On top of a stage's moving block, a swivelling pin is pushed and pulled by a machine's link. This part holds the pin's ball bearing. Origin: middle of the moving block's top face, z up, x along the travel.

- Bearing: 14 outside, 7 high, standing on the block at the origin. It must not lift or shift.
- Block: 26 × 30, with M3 threads at (0, ±10.5) and two 3 mm dowels at (±10, 5), projecting 3.
- Link: its underside sweeps past at z 8.5.
- Load: 270 N along x at z 9.5 when the link jams, and 40 N of weight.
- A sheet arm lies against the block's side at y -15, up to z 5.5.
- Yearly need: 100.

The load acts above the bearing and tries to tip it out, so the bearing needs a tight grip over most of its height. I make the cap 6 mm thick, which leaves the bearing 1 mm proud and the link 2.5 mm of air. The seat is bored to 13.985 mm for a light press, and that fit alone keeps the bearing from lifting.

The two dowels pass the thrust to the block, so the M3 screws only clamp. The dowel holes are 3.03 mm, blind, and open underneath. The outline follows the block's 26 × 30 mm.

Milled 6061-T6 serves, with top, seat and screw holes cut in one setup. The weak spot is the wall between the seat and each screw's counterbore, only 0.6 mm thick and thinner still at the chamfered rim, so the bearing is pressed in square and on its outer ring.

The part in build123d (millimetres):

```python
"""Carriage cap."""

from typing import NamedTuple
from build123d import *

EDGE = 0.4  # chamfer on the edges of milled pieces
LEAD_IN = 0.3  # chamfer at the mouths of holes
PITCH = {1.6: 0.35, 2: 0.4, 2.5: 0.45, 3: 0.5, 4: 0.7, 5: 0.8}
CLEAR = {2: 2.4, 3: 3.4, 4: 4.5, 5: 5.5}
SINK = {3: (5.8, 3.5), 4: (8, 4.4), 5: (9.5, 5.4)}  # counterbores for ISO 4762 heads: diameter, depth
DOWEL_L = 8
DOWEL_IN = 5
DOWEL_SLIP = 3.03
DOWEL_ROOM = DOWEL_L - DOWEL_IN + 0.5
CARRIAGE_L = 26
CARRIAGE_W = 30
SEAM_Z, CARRIAGE_TOP = 42.5, 48.5
CAP_H = CARRIAGE_TOP - SEAM_Z
CAP_SCREW_Y = 10.5
CAP_DOWELS = [(-10, 5), (10, 5)]  # pass the thrust from the cap to the moving block
PIVOT_BEARING = (5, 14, 7)
SEAT_PRESS = 0.015
UP = (0, 0, 1)
DOWN = (0, 0, -1)
STANDING = (Align.CENTER, Align.CENTER, Align.MIN)
SIDES = (-1, 1)


class Holes(NamedTuple):
    """Like holes in one face. kind: drill, sink (clearance and counterbore for a screw of size d), tap, ream or bore."""
    name: str
    kind: str
    d: float
    depth: float
    face: tuple
    at: list
    through: bool = False
    well: tuple = ()  # diameter and depth of a flat-bottomed hole that goes before

    @property
    def pilot(self):
        """Diameter and depth of the drill that goes before a tap or reamer."""
        if self.kind == "tap":
            return self.d - PITCH[self.d], self.depth + 2 * PITCH[self.d]
        return round(self.d) - 0.2, self.depth + 0.6


CARRIAGE_CAP_HOLES = [
    Holes("cap screws", "sink", 3, CAP_H, UP, [(0, s * CAP_SCREW_Y, CAP_H) for s in SIDES], True),
    Holes("pivot seat", "bore", PIVOT_BEARING[1] - SEAT_PRESS, CAP_H, UP, [(0, 0, CAP_H)], True),
    Holes("cap dowels", "ream", DOWEL_SLIP, DOWEL_ROOM, DOWN, [(x, y, 0) for x, y in CAP_DOWELS]),
]


def bar(length, width, height):
    """A milled block standing on z = 0, chamfered all round."""
    with BuildPart() as block:
        Box(length, width, height, align=STANDING)
        chamfer(block.edges().filter_by(Axis.Z), EDGE)
        ends = block.faces().sort_by(Axis.Z)
        chamfer(ends[0].edges() + ends[-1].edges(), EDGE)
    return block.part


def drill(table):
    """Cuts a table of holes into the part that is being built."""
    for holes in table:
        radius = holes.d / 2
        with Locations(*[Plane(point, z_dir=holes.face) for point in holes.at]):
            if holes.kind == "sink":
                sink_d, sink_depth = SINK[holes.d]
                CounterBoreHole(CLEAR[holes.d] / 2, sink_d / 2, sink_depth, holes.depth)
            else:
                CounterSinkHole(radius, radius + LEAD_IN, holes.depth, 90)
            if holes.well:
                CounterSinkHole(holes.well[0] / 2, holes.well[0] / 2 + LEAD_IN, holes.well[1], 90)
            if holes.kind in ("tap", "ream") and not holes.through:
                Hole(holes.pilot[0] / 2, holes.pilot[1])
            if holes.kind in ("tap", "bore") and holes.through:
                with Locations((0, 0, -holes.depth)):
                    Cone(radius + LEAD_IN, radius, LEAD_IN, align=STANDING, mode=Mode.SUBTRACT)


with BuildPart() as cap:
    add(bar(CARRIAGE_L, CARRIAGE_W, CAP_H))
    drill(CARRIAGE_CAP_HOLES)

result = cap.part
```
